This plate is the floor of a rack-carrying robot's welded chassis, 1,500 a year; its top face lies 30 mm above the ground, nothing may hang below 20 mm, and x (forward) and y start at the robot's centre. A skirt closes its edge 531.5 mm out at the bowed ends (R863.5) and 401.5 mm at the sides, webs stand at y ±232, castors sweep circles of up to 152 mm at (385, ±310) and 135 mm at (−450, ±110), 100 mm radius wheels turn at x 0, y ±355 to ±405, with 73 mm radius gearboxes inward to y ±298, all of them and the front castors moving 10 mm up and down on rockers, and a camera at the centre needs a 70 mm view. It carries tapped bearing seats, a tapped seat with two dowels for the lift's gearbox at (−286, 93), a speaker at (482, 120) that sounds through the plate, M4 and M5 electronics screws, M6 buffers, a controller case (140 x 144 at −288, −120) and a 144 x 424 battery at x 371 on four 16 mm pegs, and shares 1.7 kN m of bending with the webs.

The plate ties everything together and fixes where it sits, so one flat laser-cut S355 blank does the work. Bending asks little of it: 1.7 kN m over the 142 mm up to the webs' top strips is 12 kN, or 6 MPa in the roughly 2,000 mm² left between the wheel bays. The threads set the thickness. At 4 mm an M6 buffer stud still engages four pitches.

Castor openings are 156 and 138 mm, a little over the sweeps, and the wheel bays open to the edge. Two windows under the battery and one under the controller save about 1.2 kg, and the cases close them. One of the four peg holes is offset, so the battery seats one way only. Where seats are tapped, 12 mm holes let the tap run out. The threads are cut after welding, when the plate has finished moving, and cut edges are broken 0.5 mm for hands and paint.

The model, in FreeCAD:

```python
"""Base plate; z = 0 is its underside, 26 mm above the ground."""

from math import asin, atan2, cos, degrees, hypot, radians, sin
import FreeCAD as App
import Part
from FreeCAD import Vector

BODY_X, BODY_Y = 538, 408  # half length and half width over the robot's covers
BOW_R, CORNER_R, CORNER_FLAT = 870, 70, 5
EDGE_BREAK = 0.5  # on cut edges that a hand meets
SKIRT_INSET = 3.5
SKIRT_T = 3
BASE_T = 4
FRONT_CASTOR_OPENING = 156
CASTOR_OPENING = 138
REAR_CASTOR, FRONT_CASTOR_X = (-450, 110), 385  # loaded: 225 kg on each in front, 170 on each behind, 340 on one alone
ROCKER_X = 190
ROCKER_Y = 310
BLOCK_T = 19
BLOCK_HOLES = 64
BOSS_HALF = 35
BUFFER_X = (-80, 80)
LINK_T = 15
LIFT_X = (-115, 145)
BUSH_FLANGE = 1.5
END_PLAY = 0.2
LINK_PITCH = END_PLAY + BUSH_FLANGE + LINK_T
UPPER_Y = 148
LOWER_Y = UPPER_Y + LINK_PITCH
OUTER_Y = LOWER_Y + LINK_PITCH
PIN_HALF = BOSS_HALF + BUSH_FLANGE + END_PLAY + BLOCK_T
CRANK_X = -286
LIFT_FOOT_Y = 93
LIFT_FOOT_HOLES = (152, 38)
FOOT_DOWEL_X = 72
BATTERY_X, BATTERY, BATTERY_PEGS = 371, (144, 424, 158), ((-50, -170), (-50, 170), (50, 170), (20, -170))
CLAMP_Y = 120
CLAMP_PITCH = 40
CLAMP_SCREW = 16
DRIVER_X, DRIVER_Y, DRIVER_EARS = (-175, -380), 317, 118
CONVERTER_AT, CONTROLLER_AT, CONTROLLER_EARS = (-257, -317), (-288, -120), (120, 158)
CHOPPER_AT = (-275, 317)
SPEAKER_AT = (482, 120)
SPEAKER_HOLES = 46
SCANNER_BACK = 446
SCANNER_FOOT = (21, 96)
CAMERA_FEET = 108
CLIP_REACH = 7
BUNDLE_D = 13
BUNDLE_CLIPS = ((190, -25), (213, 56))


def polar(r, angle, x=0, y=0):
    return (x + r * cos(radians(angle)), y + r * sin(radians(angle)))


def grid(dx, dy, x=0, y=0):
    """The corners of a rectangle about (x, y); two points if one side is 0."""
    return [(x + u, y + v) for u in sorted({-dx / 2, dx / 2}) for v in sorted({-dy / 2, dy / 2})]


def both_sides(points):
    return [(x, side * y) for side in (1, -1) for x, y in points]


CASTORS = both_sides([(FRONT_CASTOR_X, ROCKER_Y)]) + both_sides([REAR_CASTOR])
LOWER_BLOCKS = [(x, side * (OUTER_Y + END_PLAY + BLOCK_T / 2)) for x in LIFT_X for side in (1, -1)]
ROCKER_BLOCKS = both_sides(grid(0, 2 * PIN_HALF - BLOCK_T, ROCKER_X, ROCKER_Y))
BLOCK_SCREWS = [p for at in LOWER_BLOCKS + ROCKER_BLOCKS for p in grid(BLOCK_HOLES, 0, *at)]
LIFT_FOOT_SCREWS = [p for row in (-1, 0, 1) for p in grid(LIFT_FOOT_HOLES[0], 0, 0, row * LIFT_FOOT_HOLES[1])]
LIFT_FOOT_DOWELS = [(s * FOOT_DOWEL_X, s * LIFT_FOOT_HOLES[1] / 2) for s in (1, -1)]
GEARBOX_SCREWS, GEARBOX_DOWELS = [[(CRANK_X + x, LIFT_FOOT_Y + y) for x, y in points] for points in (LIFT_FOOT_SCREWS, LIFT_FOOT_DOWELS)]
BUFFERS = both_sides([(ROCKER_X + x, ROCKER_Y) for x in BUFFER_X])
DRIVERS = both_sides([(x, DRIVER_Y) for x in DRIVER_X])
CLAMP_SCREWS = [(BATTERY_X + s * (BATTERY[0] / 2 + CLAMP_SCREW), -s * CLAMP_Y + k * CLAMP_PITCH) for s in (1, -1) for k in (-1, 0, 1)]
UNIT_SCREWS = [p for at in DRIVERS + [CONVERTER_AT, CHOPPER_AT] for p in grid(0, DRIVER_EARS, *at)] + grid(SPEAKER_HOLES, SPEAKER_HOLES, *SPEAKER_AT) + grid(*CONTROLLER_EARS, *CONTROLLER_AT)
BRACKET_SCREWS = grid(CAMERA_FEET, 0) + grid(0, SCANNER_FOOT[1], SCANNER_BACK + SCANNER_FOOT[0])
LOOP_SCREW = (BUNDLE_CLIPS[1][0] + BUNDLE_D / 2 + CLIP_REACH, BUNDLE_CLIPS[1][1])


def plan(inset, half_l=BODY_X, half_w=BODY_Y, bow=BOW_R, corner=CORNER_R):
    """The outline from above, set in by inset: straight sides, round corners and bowed ends."""
    angle = degrees(asin((half_w - corner) / hypot(bow - corner, CORNER_FLAT)) - atan2(CORNER_FLAT, bow - corner))
    a = polar(bow - inset, angle, half_l - bow)
    b = polar(CORNER_FLAT, angle + 90, *a)
    c = (b[0] - (corner - inset) * cos(radians(angle)), half_w - inset)
    middle = polar(corner - inset, (angle + 90) / 2, c[0], half_w - corner)
    curves = []
    for end in (1, -1):
        a1, b1, m1, c1 = [Vector(end * x, -end * y, 0) for x, y in (a, b, middle, c)]
        a2, b2, m2, c2 = [Vector(end * x, end * y, 0) for x, y in (a, b, middle, c)]
        curves += [
            Part.Arc(c1, m1, b1),
            Part.LineSegment(b1, a1),
            Part.Arc(a1, Vector(end * (half_l - inset), 0, 0), a2),
            Part.LineSegment(a2, b2),
            Part.Arc(b2, m2, c2),
            Part.LineSegment(c2, Vector(-c2.x, c2.y, 0)),
        ]
    return Part.Face(Part.Wire([curve.toShape() for curve in curves]))


def rounded(points):
    """A cutter through the plate with corners (x, y) or (x, y, radius)."""
    corners = [Vector(p[0], p[1], -1) for p in points]
    shape = Part.Face(Part.makePolygon(corners + corners[:1])).extrude(Vector(0, 0, BASE_T + 2))
    for x, y, *radius in points:
        if radius:
            upright = [e for e in shape.Edges if all(hypot(v.X - x, v.Y - y) < 0.001 for v in e.Vertexes)]
            shape = shape.makeFillet(radius[0], upright)
    return shape


def window(length, width, radius, x, y):
    """A cutter for a rectangle with round corners about (x, y)."""
    return rounded([(x + u * length / 2, y + v * width / 2, radius) for u, v in ((-1, -1), (1, -1), (1, 1), (-1, 1))])


def holes(r, points):
    """Cutters for round holes through the plate."""
    return [Part.makeCylinder(r, BASE_T + 2, Vector(x, y, -1)) for x, y in points]


def level_edges(part, z):
    return [e for e in part.Edges if abs(e.CenterOfMass.z - z) < 0.001]


def symmetric(half):
    """A cutter from the right half of its outline."""
    return rounded(half + [(-p[0], *p[1:]) for p in half[::-1]])


def base_blank():
    blank = plan(SKIRT_INSET + SKIRT_T).extrude(Vector(0, 0, BASE_T))
    bay = symmetric([(56, ROCKER_Y - 24, 8), (56, BODY_Y - 62, 8), (92, BODY_Y - 62, 8), (92, BODY_Y + 10)])
    cutters = [bay, bay.rotated(Vector(0, 0, 0), Vector(0, 0, 1), 180)]
    for points, d in ((CASTORS[:2], FRONT_CASTOR_OPENING), (CASTORS[2:], CASTOR_OPENING)):
        cutters += holes(d / 2, points)
    cutters += holes(35, [(0, 0)])  # the lower camera's view
    cutters += holes(3, [SPEAKER_AT] + [polar(15, 45 * k, *SPEAKER_AT) for k in range(8)])
    cutters += holes(8.25, [(BATTERY_X + x, y) for x, y in BATTERY_PEGS])
    cutters += [window(110, 130, 15, *at) for at in grid(0, 150, BATTERY_X)]  # the battery's case closes them
    cutters.append(window(96, 120, 15, *CONTROLLER_AT))  # the controller's case closes it, and is cooled there
    cutters += holes(4, GEARBOX_DOWELS)  # for a drift
    cutters += holes(6, BLOCK_SCREWS + GEARBOX_SCREWS)  # the tap runs out under the seats
    return blank.cut(cutters).Solids[0]


BASE_TAPS = {4: UNIT_SCREWS, 5: CLAMP_SCREWS + BRACKET_SCREWS + [LOOP_SCREW], 6: BUFFERS}

plate = base_blank()
plate = plate.makeChamfer(EDGE_BREAK, level_edges(plate, 0) + level_edges(plate, BASE_T))
plate = plate.cut([hole for d, points in BASE_TAPS.items() for hole in holes(d / 2, points)])

result = plate
Part.show(result)
```
